Spraying drones carry two spinning-disc atomizers, and this is the housing at the heart of each: 400 a year. Heights are from the arm tube's centre on the disc's axis, so all are negative.

Above, a plastic stalk ends at -252 with a 49.2 mm bore; M3 screws come through it on both sides (±y) at -247. Inside the stalk a 42 mm motor stands at -242, with M3 threads at y = ±12.5 and a 5 mm shaft pointing down. It runs warm in still air.

The shaft needs a 625 bearing (5 × 16 × 5) and, under it, a lip seal of the same size. Below spins a 74 mm disc at up to 15,000 rpm. Its vanes start 22 mm from the axis and their tops are at -305. Liquid must land inside them, up to 10 L/min of pesticide. It arrives through an M10 elbow, seated at x = 25, height -286.

Motor, bearing and disc must run true at 15,000 rpm, so one turned piece locates them all. I choose 6061-T6, anodised against the pesticide. Aluminium also draws the motor's heat into the liquid that flows through the body.

A 48.6 mm spigot fits the stalk, with a 54 mm collar under the stalk's end. From below, one bore of 15.992 mm takes the bearing and then the seal, so the seal meets the wet first.

The M10 inlet meets an upright 7 mm bore at x = 15, which drops the liquid on the disc between hub and vanes. The motor's screws go up through 6.5 mm holes from below; these are plugged afterwards to keep spray out.

The elbow seals on its flat 13 mm face. A plain 50 mm round would fall 0.9 mm away at the face's sides and leak, so the neck keeps the collar's 54 mm down to -297, and a 14 mm flat is spot-faced round the inlet at x = 25.

The lower edge spreads into a 90 mm guard, 8 mm beyond the disc all round and 3 mm above its vanes. It shields the disc from knocks from above.

CAD program (CadQuery, mm):

```python
"""Atomizer body."""

import cadquery as cq

BOTH = (-1, 1)
PITCH = {3: 0.5, 10: 1.5}
CLEAR = {3: 3.4}

stalk_end = -252
body_top = -242
body_screw_z = -247
guard_z = -302
inlet_z = -286
feed_r = 15
disc_motor_screws = [(0, -12.5), (0, 12.5)]
disc_bearing_z = guard_z + 5
body_upper = [(23.7, body_top), (24.3, body_top - 0.8), (24.3, stalk_end), (27, stalk_end)]
body_lower = [(27, guard_z + 5), (30, guard_z + 2.5), (45, guard_z + 2), (45, guard_z)]  # the neck is thick enough for a whole flat under the elbow
body_bore = [(8.5, guard_z), (7.996, guard_z + 0.5), (7.996, disc_bearing_z + 5), (6, disc_bearing_z + 5), (6, body_top)]  # K7 for the 625 bearing and its seal


def make_atomizer_body():
    """Carries motor, bearing and seal; the spray that runs through it cools the motor, and plugs shut the screws' holes."""
    body = (
        cq.Workplane("XZ")
        .polyline([*body_upper, *body_lower, *body_bore])
        .close()
        .revolve(360, (0, 0, 0), (0, 1, 0))
    )

    # tapped holes for the body's screws
    for s in BOTH:
        side = cq.Workplane("XZ", origin=(0, s * 24.3, body_screw_z))
        body = body.cut(side.circle(3 / 2).extrude(s * 6.5))
        body = body.cut(side.circle((3 - PITCH[3]) / 2).extrude(s * (6.5 + 2.5 * PITCH[3])))

    # inlet: flat, thread and feed
    body = body.cut(cq.Workplane("YZ", origin=(28, 0, inlet_z)).circle(14 / 2).extrude(-3))
    inlet = cq.Workplane("YZ", origin=(25, 0, inlet_z))
    body = body.cut(inlet.circle(10 / 2).extrude(-8))
    body = body.cut(inlet.circle((10 - PITCH[10]) / 2).extrude(-(8 + 2.5 * PITCH[10])))
    body = body.cut(
        cq.Workplane("XY", origin=(feed_r, 0, guard_z)).circle(7 / 2).extrude(inlet_z - guard_z + 2)
    )

    # motor screws, with their heads sunk from below
    body = body.cut(
        cq.Workplane("XY", origin=(0, 0, body_top))
        .pushPoints(disc_motor_screws)
        .circle(CLEAR[3] / 2)
        .extrude(-12)
    )
    body = body.cut(
        cq.Workplane("XY", origin=(0, 0, guard_z))
        .pushPoints(disc_motor_screws)
        .circle(6.5 / 2)
        .extrude(body_top - guard_z - 12)
    )
    return body


result = make_atomizer_body()
```
